- Lid over the dust bag of a self-emptying dock; opened by hand.
- Datum: the lid's centre and top face; depths are downward.
- Opening in the shell: an oval of 237 × 162 mm. At its right a recess 42 mm wide and 10 mm deep, which reaches 9 mm past the lid's edge, lets a finger under it.
- Hinge: 2 mm pin 108 mm left of centre, 4.8 mm deep. The hinge block's eyes leave 36.6 mm between them and measure 60 mm overall; its bar, whose top is 9.3 mm deep, stops the open lid at 95°.
- Gasket: foam 5 mm wide and 4 mm thick, on a ledge 17 mm deep, round a hole of 192.5 × 140 mm, whose middle lies 0.75 mm right of the lid's.
- Catch: a 5 × 4 mm magnet meets a steel disc 108 mm right of centre, 15.5 mm deep. It also works a switch below.
- Load: 20 kPa of vacuum while the dock empties the robot, about 480 N.
- Seen from above, so the top is smooth.
- 50,000 a year.

The vacuum decides the underside. Five cross ribs, 28 mm apart and 10.6 mm deep, make the 2.4 mm plate about 20 times as stiff across its 145 mm span. Taken as separate strips, they see about 24 MPa, which PC-ABS bears. Four more run lengthways.

A closed rib follows the gasket and presses it from 4 to 2.6 mm; the vacuum then helps it seal.

The lid is 232 × 157 mm, which leaves 2.5 mm of gap all round. Its skirt is 3.5 mm deep, and deeper only at the hinge. There nine fins, 1.4 mm thick, share the pin within 36 mm.

A hollow post holds the magnet where it meets the steel disc.

The cavity is polished for the top face, the gate sits at the rear of the skirt, and two pins core the hinge.

The polish sets the thickness of the fins and of the magnet post's wall. Both are 1.4 mm thick where they meet the 2.4 mm plate, about 60% of it, which is the limit; at 1.8 mm they would be 75% of it, and sink marks would show in the top. The post is therefore 6.8 mm across its end, which leaves a wall of 0.8 mm round the magnet.

CAD program (build123d, mm):

```python
"""Dock lid, drawn where it stands in the dock: its centre at x = 0, y = 230, its top face at z = 326, the hinge toward -x."""

from math import atan2, cos, degrees, radians, sin, tan
from build123d import *

RIB = 1.4
DRAFT, RIB_DRAFT = 1.0, 0.6
PLAY = 0.3
DOCK_Y = 230
DOCK_X = 136.3
DOCK_FLAT = 12
DOCK_CROWN = 1500
LID_X = 116
LID_HALF_DEPTH = 78.5
LID_FLAT = 10
LID_TOP, LID_T, LID_SKIRT_Z, LID_TAIL_Z = 326, 2.4, 322.5, 318.5
LEDGE_Z = 309
OPENING_X = (-95.5, 97)
OPENING_HALF_DEPTH = 70
HINGE_X = -108
HINGE_Z = 321.2
HINGE_HALF = 18
HINGE_PIN_D = 2
HINGE_PIN_L = 60
HINGE_FINS = 9
HINGE_FIN_T = 1.4  # thicker fins would leave sink marks in the top
HINGE_BAR_TOP = 316.7
LID_RIB_Z = 313
LID_RIB_PITCH = 28
LID_MAGNET = (108, DOCK_Y)
STRIKER_T = 1.5
GASKET_W = 5
GASKET_T = 4
LID_MAGNET_D, LID_MAGNET_H = 5, 4  # about 6 N; it also closes the lid switch


def polar(r, angle, about=(0, 0)):
    return about[0] + r * cos(radians(angle)), about[1] + r * sin(radians(angle))


def slope(angle):
    return tan(radians(angle))


def outline(points, radius=0):
    face = Face(Wire.make_polygon(points))
    face = face if face.normal_at().Z > 0 else Face(Wire.make_polygon(points[::-1]))
    return face.fillet_2d(radius, face.vertices()) if radius else face


def rect(x0, x1, y0, y1, radius=0):
    return outline([(x0, y0), (x1, y0), (x1, y1), (x0, y1)], radius)


def oblong(centre, size, radius=0):
    return rect(centre[0] - size[0] / 2, centre[0] + size[0] / 2, centre[1] - size[1] / 2, centre[1] + size[1] / 2, radius)


def arc(centre, r, a, b):
    b = a + (b - a) % 360
    return Edge.make_three_point_arc(*(polar(r, t, centre) for t in (a, (a + b) / 2, b)))


def oval(half_x, half_y, flat=DOCK_FLAT, x=0):
    """An oval about y = DOCK_Y: crowned front and back, round ends with a short flat."""
    back = DOCK_CROWN - half_y + flat
    r = (DOCK_CROWN ** 2 - half_x ** 2 - back ** 2) / (2 * (DOCK_CROWN - half_x))
    turn = degrees(atan2(back, half_x - r))
    edges = []
    for s, a in ((1, 0), (-1, 180)):
        edges += [Edge.make_line((x + s * half_x, DOCK_Y - s * flat), (x + s * half_x, DOCK_Y + s * flat)),
                  arc((x + s * (half_x - r), DOCK_Y + s * flat), r, a, a + turn),
                  arc((x, DOCK_Y + s * (half_y - DOCK_CROWN)), DOCK_CROWN, a + turn, a + 180 - turn),
                  arc((x - s * (half_x - r), DOCK_Y + s * flat), r, a + 180 - turn, a + 180)]
    return Face(Wire(edges))


FRONT = Plane((0, 0, 0), x_dir=(1, 0, 0), z_dir=(0, -1, 0))  # outlines in x and z; heights count toward -y


def prism(face, z0, z1, draft=DRAFT, on=Plane.XY):
    """The outline, true at z0, narrowing toward z1 by the draft."""
    solid = Solid.extrude(face.faces()[0], (0, 0, abs(z1 - z0)))
    if draft:
        solid = solid.draft([f for f in solid.faces() if abs(f.normal_at().Z) < 0.5], Plane.XY, draft)
    return (solid if z1 > z0 else solid.mirror(Plane.XY)).moved(on.location * Location((0, 0, z0)))


def pin(at, d, z0, z1, draft=0, on=Plane.XY):
    """A round post from z0, of diameter d at its free end z1."""
    plane = Plane((*at[:2], z0), z_dir=(0, 0, 1 if z1 > z0 else -1))
    high = abs(z1 - z0)
    solid = Solid.make_cone(d / 2 + high * slope(draft), d / 2, high, plane) if draft else Solid.make_cylinder(d / 2, high, plane)
    return solid.moved(on.location)


def pad(faces, z0, z1, draft=DRAFT, on=Plane.XY, mode=Mode.ADD):
    add([prism(f, z0, z1, draft, on) for f in (faces if isinstance(faces, list) else [faces])], mode=mode)


def pocket(faces, z0, z1, draft=DRAFT, on=Plane.XY):
    pad(faces, z0, z1, draft, on, Mode.SUBTRACT)


def posts(places, d, z0, z1, draft=RIB_DRAFT, on=Plane.XY):
    add([pin(at, d, z0, z1, draft, on) for at in places])


def holes(places, d, z0, z1, draft=0, on=Plane.XY):
    add([pin(at, d, z0, z1, draft, on) for at in places], mode=Mode.SUBTRACT)


def span_plan(x, half_depth, grow=0):
    return oval((x[1] - x[0]) / 2 + grow, half_depth + grow, LID_FLAT, sum(x) / 2)


def lid_plan(grow=0):
    return oval(LID_X + grow, LID_HALF_DEPTH + grow, LID_FLAT)


LID_UNDER = LID_TOP - LID_T

rib_z, magnet_z = LEDGE_Z + GASKET_T * 0.65, LEDGE_Z + STRIKER_T
fins_y = [DOCK_Y + (2 * k / (HINGE_FINS - 1) - 1) * (HINGE_HALF - HINGE_FIN_T / 2) for k in range(HINGE_FINS)]
within = span_plan(OPENING_X, OPENING_HALF_DEPTH, GASKET_W / 2)
ribs = [oblong((k * LID_RIB_PITCH, DOCK_Y), (RIB, 200)) for k in range(-2, 3)] + [oblong((0, fins_y[k]), (300, RIB)) for k in (0, 3, -4, -1)]
with BuildPart() as lid:
    pad(lid_plan(), LID_TAIL_Z, LID_TOP)
    chamfer(lid.edges().group_by(Axis.Z)[-1], 1)
    pocket(lid_plan(-RIB), LID_TAIL_Z, LID_UNDER)
    pocket(lid_plan(5) - oblong((-LID_X, DOCK_Y), (40, 2 * HINGE_HALF)), LID_TAIL_Z, LID_SKIRT_Z, RIB_DRAFT)  # the skirt is deep only at the hinge
    # underneath
    for s in (1, -1):  # room for the hinge's eyes
        pocket(rect(-DOCK_X, HINGE_X + 3, *sorted((DOCK_Y + s * (HINGE_HALF + 0.05), DOCK_Y + s * (HINGE_PIN_L / 2 + 0.5)))), LID_SKIRT_Z, HINGE_Z + 3, 0)
    fins = [(rect(-DOCK_X, OPENING_X[0] + 5, y - HINGE_FIN_T / 2, y + HINGE_FIN_T / 2) & lid_plan(-0.5)) - within for y in fins_y]
    depth = outline([(-DOCK_X, LID_TAIL_Z), (HINGE_X, LID_TAIL_Z), (HINGE_X + 5, HINGE_BAR_TOP + 0.5), (0, HINGE_BAR_TOP + 0.5), (0, LID_TOP), (-DOCK_X, LID_TOP)])
    add([prism(fin, LID_UNDER, HINGE_BAR_TOP, RIB_DRAFT) & prism(depth, 0, -2 * DOCK_Y, 0, FRONT) for fin in fins])
    pad(span_plan(OPENING_X, OPENING_HALF_DEPTH, GASKET_W / 2 + 0.8), LID_UNDER, rib_z, RIB_DRAFT)  # the rib that presses the gasket
    pocket(span_plan(OPENING_X, OPENING_HALF_DEPTH, GASKET_W / 2 - 0.6), rib_z, LID_UNDER, RIB_DRAFT)
    pad([rib & within for rib in ribs], LID_UNDER, LID_RIB_Z, RIB_DRAFT)  # against the blower's 20 kPa
    holes([(HINGE_X, HINGE_Z)], HINGE_PIN_D + 0.2, -DOCK_Y - HINGE_HALF, -DOCK_Y + HINGE_HALF, on=FRONT)
    posts([LID_MAGNET], LID_MAGNET_D + 1.8, LID_UNDER, magnet_z + PLAY)  # its wall, too, is 1.4 at the plate
    holes([LID_MAGNET], LID_MAGNET_D + 0.2, magnet_z, magnet_z + LID_MAGNET_H)
    holes([LID_MAGNET], LID_MAGNET_D - 0.8, magnet_z + LID_MAGNET_H, LID_UNDER, RIB_DRAFT)

result = lid.part
```
